A drone's upright receiver antenna stands at the right rear corner of its top deck. Datum: the corner's deck screw, at the deck's top face; x toward the centreline, y to the rear, in mm.

- Fastening: the existing M3 deck screw, 12 long, with a 5.7 head. It needs 6 of thread in the post under the 3 mm deck.
- The deck ends at y = 7.0.
- The antenna weighs 2 g. Its soft hub is 4 in diameter and 10 long, below a 5 mm flange. The axis is at (-5.5, 11), with the flange's underside at 13.
- A thin lead, 1.2 in diameter, leaves the hub's lower end. The antenna must come out by hand and go back with its lead attached.
- A propeller disc of 330 diameter turns about (-196.5, 29); stay outside it.
- 1,500 a year, without a mould.

Holding a soft hub without a clamp calls for a part that springs, and 1,500 a year without a mould calls for printing. PA12 printed from powder does both.

The head is a 7.4 mm block, 5 mm high, with a 3.6 mm bore that squeezes the 4 mm hub by a tenth. A 1.4 mm slit at the back lets the lead in sideways and lets the bore open. The lower half of the hub hangs free, so the lead can bend away.

The foot is 3 mm thick, which leaves the 12 mm screw its 6 mm of thread. Behind the deck's edge a 4.5 mm wall rises from the foot to the head. A sloping fillet joins foot and wall, and starts clear of the screw's head. A short leg reaches down behind the deck.

The deck's corner is round, so the leg does not stop the bracket from turning. The screw's clamping does that.

The part in OpenSCAD (millimetres):

```openscad
// Antenna bracket. z = 0 is its seat on the deck.

$fn = 96;
eps = 0.01;

PLATE_T = 3;
ARM_T = 8;
BAY_H = 25;
BOTTOM_Z = 3; // the drone stands on the heads of its lower screws
ARM_Z = BOTTOM_Z + PLATE_T;
MID_Z = ARM_Z + ARM_T;
BAY_Z = MID_Z + PLATE_T;
DECK_Z = BAY_Z + BAY_H;
DECK_TOP = DECK_Z + PLATE_T;
M3_CLEAR = 3.2;
LEAD_IN = 0.3;
TAIL_POST = [18.5, 184];
PRINT_PLAY = 0.3;
SLIT = 1.4;
WHIP_X = -24;
WHIP_Y = 195;
WHIP_Z = 58;
WHIP_HUB_D = 4;
WHIP_BORE = 3.6;
BRACKET_T = 3;
BRACKET_BOSS = 7.4;
BOSS_H = 5;
WALL_T = 4.5;
WALL_END = 11;
WALL_DROP = 6;
RECESS = 2;
RAMP_H = 3.5;

WHIP_SEAT = [WHIP_X + TAIL_POST[0], WHIP_Y - TAIL_POST[1]]; // in the bracket

x = WHIP_SEAT[0];
y = WHIP_SEAT[1];
top = WHIP_Z - DECK_TOP;
front = y - BRACKET_BOSS / 2; // the deck's ear ends just before front
start = x + WHIP_HUB_D / 2 + PRINT_PLAY;
leg = 5;
knee = x + BRACKET_BOSS / 2;
end = WALL_END;

// The arc that rounds corner b between its neighbours a and c.
function corner_arc(a, b, c, r, steps = 24) =
    let (
        u = (a - b) / norm(a - b),
        v = (c - b) / norm(c - b),
        half = acos(u * v) / 2,
        centre = b + (u + v) / norm(u + v) * r / sin(half),
        first = b + u * r / tan(half) - centre,
        from = atan2(first[1], first[0]),
        sweep = sign(cross(b - a, c - b)) * (180 - 2 * half)
    )
    [for (i = [0:steps]) centre + r * [cos(from + sweep * i / steps), sin(from + sweep * i / steps)]];

// A face from [x, y, corner radius].
module outline(corners) {
    n = len(corners);
    function point(i) = [corners[i % n][0], corners[i % n][1]];
    polygon([
        for (i = [0:n - 1])
            each corner_arc(point(i + n - 1), point(i), point(i + 1), corners[i][2])
    ]);
}

// An XZ profile that reaches from front into the wall, and proud of it by extra.
module upright(depth, extra = 0) {
    translate([0, front, 0])
        rotate([90, 0, 0])
            translate([0, 0, -depth])
                linear_extrude(depth + extra)
                    children();
}

// A countersunk hole down from z = 0.
module countersunk(r, sink, depth) {
    translate([0, 0, -depth - eps])
        cylinder(r = r, h = depth + 2 * eps);
    translate([0, 0, -sink])
        cylinder(r1 = r, r2 = r + sink + eps, h = sink + eps);
}

module foot() {
    linear_extrude(BRACKET_T)
        outline([
            [-5, -5.5, 3], [3.5, -5.5, 3], [end, front, 0.3],
            [end, front + 1, 0.3], [-6, front + 1, 0.3], [-6, 2, 2]
        ]);
}

module wall() {
    difference() {
        upright(WALL_T)
            outline([
                [start, 0, 0.3], [end - leg, 0, 0.3], [end - leg, -PLATE_T, 0.5], [end, -PLATE_T, 0.5],
                [end, top - WALL_DROP, 1], [knee + 2, top, 1], [start, top, 0.3]
            ]);
        // the recess under its sloping top
        upright(RECESS, eps)
            polygon([
                [knee, BRACKET_T + RAMP_H], [end - RECESS - 1, BRACKET_T + RAMP_H],
                [knee + 1, top - RECESS], [knee, top - RECESS]
            ]);
    }
}

// the foot rises to the wall behind the screw's head
module ramp() {
    translate([start, 0, 0])
        rotate([90, 0, 90])
            linear_extrude(end - start - RECESS - 0.5)
                polygon([
                    [front - RAMP_H, BRACKET_T], [front - RAMP_H, BRACKET_T - 1], [front + 1, BRACKET_T - 1],
                    [front + 1, BRACKET_T + RAMP_H], [front, BRACKET_T + RAMP_H]
                ]);
}

module head() {
    translate([x, y, top - BOSS_H])
        linear_extrude(BOSS_H)
            offset(r = 1.5)
                square(BRACKET_BOSS - 2 * 1.5, center = true);
}

difference() {
    union() {
        foot();
        wall();
        ramp();
        head();
    }
    // the head, slit at the back to let the lead in and to spring
    translate([x, y, top]) {
        countersunk(WHIP_BORE / 2, 2 * LEAD_IN, BOSS_H);
        translate([-SLIT / 2, 0, -BOSS_H - eps])
            cube([SLIT, BRACKET_BOSS, BOSS_H + 2 * eps]);
    }
    translate([0, 0, BRACKET_T])
        countersunk(M3_CLEAR / 2, LEAD_IN, BRACKET_T);
}
```
